The two wheels of a hand cart turn on one shared axle, which is this part. All positions are from the cart's centre line, the same on both sides.

The axle lies loose in a fixed tube of 15.6 mm bore that ends at 200.7 mm. Next comes the wheel's inner sleeve: 15.1 mm bore, 38 mm long, centred at 220. Outside it goes a washer, 3 mm thick with a 16 mm bore. Leave about 0.3 mm of free play on each side of the sleeve. Whatever keeps the wheel on must come off with pliers, for a change of tyre.

With the load to one side, a wheel can carry 640 N at its middle. Floors are wet and gritty at times. The ends must stay within 275 mm of the centre line. We build 3,000 carts a year.

The sleeve calls for a 15 mm shaft, and bright bar is sold at that size, so the diameter needs no turning. I choose C45 steel, zinc plated against wet floors. About 8 µm of plating brings it to 15.02, still a slip fit in 15.1.

Bending is greatest where the bar leaves the tube, 19.3 mm from the wheel's middle: 640 x 19.3 / 331 = 37 MPa.

A 3.2 mm split pin at each end keeps the wheel on and comes out with pliers. It avoids a thread. The washer's outer face is at 242. Adding 0.3 mm of play and half of the 3.2 mm hole puts the hole's centre at 243.9. Another 6 mm of bar beyond it leaves 4.4 mm of metal outside the hole.

That makes the bar 499.8 mm long, its ends 249.9 from the centre line. Both ends have a 1 mm chamfer, so the bar enters the tube and the sleeves easily.

CAD program (CadQuery, mm):

```python
"""Wheel axle."""

import cadquery as cq

SLEEVE_L = 38
WHEEL_X = 220
AXLE_D, AXLE_CHAMFER = 15, 1
WASHER_T = 3
SPLIT_HOLE_D = 3.2
AXLE_TIP = 6
WHEEL_PLAY = 0.3  # on each side of a wheel
WASHER_X = WHEEL_X + SLEEVE_L / 2
SPLIT_X = WASHER_X + WASHER_T + WHEEL_PLAY + SPLIT_HOLE_D / 2
AXLE_L = 2 * (SPLIT_X + AXLE_TIP)

split_holes = (
    cq.Workplane("XY")
    .pushPoints([(-SPLIT_X, 0), (SPLIT_X, 0)])
    .circle(SPLIT_HOLE_D / 2)
    .extrude(AXLE_D, both=True)
)

axle = (
    cq.Workplane("YZ", origin=(-AXLE_L / 2, 0, 0))
    .circle(AXLE_D / 2)
    .extrude(AXLE_L)
    .faces("|X")
    .edges()
    .chamfer(AXLE_CHAMFER)
    .cut(split_holes)
)

result = axle
```
